A pair of identical plates forms a rocker in a hand press. Tilting the rocker moves the pivot of the hand lever and so sets the pressure.

Datum: the fixed rocking pin; x to the rear, z up, in mm.
- Rocking pin: 8 diameter, at (0, 0).
- Lever pin at (−48, 50). Its ends are 8.04 on one side, pressed in, and 7.95 on the other, a slip fit; one plate design must suit both.
- Adjusting trunnion at (47, −28), with journals of 9.95 that turn in the plates.
- Worst load for each plate: 1470 N at the lever pin, pushing to the rear and 18° upward. The trunnion holds against it.
- The plates rock up to about 10°.
- Dry, indoors. 800 a year.

Each plate is a flat bell crank, so I laser cut it from 5 mm S235, ream or drill the holes to size and zinc plate it.

The load's line passes 62 mm from the rocking pin: 1470 × 62 = 91 N·m. The outline is a triangle that tapers to the lever pin, and it is about 46 mm deep at the rocking pin. With the hole taken out, the bending stress there is about 51 MPa.

Around the lever pin the nose has a 9 mm radius, which leaves 5 mm of metal round the hole, as much as the thickness. Bearing pressure is 1470 / (8 × 5) = 37 MPa.

The lever pin's hole is reamed to 8.0 mm, which grips the 8.04 end and lets the 7.95 end slip in. The other holes are 8.1 mm for the rocking pin and 10 mm for the trunnion, so both turn freely.

CAD program (CadQuery, mm):

```python
"""Toggle plate, lying flat: origin at the rocking pin, x to the rear, y for the brief's z, thickness along z.

The pivots and corners are listed from another origin, then shifted to the rocking pin.
"""

from math import acos, atan2, cos, degrees, dist, radians, sin
import cadquery as cq


def polar(start, length, angle):
    return start[0] + length * cos(radians(angle)), start[1] + length * sin(radians(angle))


def bearing(a, b):
    return degrees(atan2(b[1] - a[1], b[0] - a[0]))


def within(point, origin):
    return point[0] - origin[0], point[1] - origin[1]


PLATE = 5
ROCKER_PIVOT, LEVER_PIVOT, TRUNNION = (90, 331), (42, 381), (137, 303)
ROCKER_CORNERS, EYE_R = [(167, 310), (113, 256)], 9
PIN_D = 8
PIVOT_BORE = 8.1
JOURNAL_BORE = 10


def rounded_tip(centre, radius, a, b):
    """The outline from a round a circle's far side to b, with tangent flanks."""
    turn = lambda p, way: polar(centre, radius, bearing(centre, p) + way * degrees(acos(radius / dist(centre, p))))
    first, last = turn(a, 1), turn(b, -1)
    far = polar(centre, radius, bearing(a, centre))
    return cq.Workplane("XY").moveTo(*last).lineTo(*b).lineTo(*a).lineTo(*first).threePointArc(far, last).close()


nose, upper, lower, trunnion = (within(p, ROCKER_PIVOT) for p in (LEVER_PIVOT, *ROCKER_CORNERS, TRUNNION))
plate = rounded_tip(nose, EYE_R, upper, lower).extrude(PLATE)
plate = plate.edges("|Z and (>X or <Y)").fillet(2)
for place, d in (((0, 0), PIVOT_BORE), (nose, PIN_D), (trunnion, JOURNAL_BORE)):
    plate = plate.faces(">Z").workplane(origin=(0, 0, PLATE)).pushPoints([place]).hole(d)

result = plate
```
